A sampling cup is set down on a duct floor and must seal there, so that air and dust stay inside the measured area of 50 cm².
- Cup: a flat end face with a 79.8 mm bore. Round it a rim of 84.4 mm inside diameter stands 1.2 mm further down.
- The rim must not touch the floor when the cup is seated.
- Force left for sealing: 4 to 5 N over the whole circle.
- Floor: sheet steel, dusty, slightly uneven.
- Must be renewable by the user. 400 a year.

With under 5 N for the whole circle, only a very soft material will seal. Soft self-adhesive foam fits: it presses with about 8 kPa when squeezed by a quarter.

The ring fills the seat, from the 79.8 mm bore to the 84.4 mm rim, so it is 2.3 mm wide. The bore continues the cup's own and keeps the area at 50 cm². The rim centres the ring when a new one is stuck in. Its face is 593 mm², and at 8 kPa that takes 4.7 N, within what the cup has to give. With only 4 N the foam squeezes a little less.

It is 3 mm thick. Squeezed by 0.75 mm it still stands 2.25 mm high, which keeps the 1.2 mm rim 1.05 mm off the floor and leaves foam to follow small dents. A plain flat ring is cut by laser from sheet without any tool.

The part in FreeCAD (millimetres):

```python
"""Cup lip."""

import FreeCAD as App
import Part
from FreeCAD import Vector

CUP_BORE = 79.8
CUP_D = 86.4
LIP_PILOT = (1, 1.2)
LIP_T = 3


def ring(bore, outside, length):
    return Part.makeCylinder(outside / 2, length).cut(Part.makeCylinder(bore / 2, length))


LIP_D = CUP_D - 2 * LIP_PILOT[0]


def make_cup_lip():
    """Stuck on the cup, inside its rim; z = 0 seals on the duct floor."""
    return ring(CUP_BORE, LIP_D, LIP_T)


result = make_cup_lip()
Part.show(result)
```
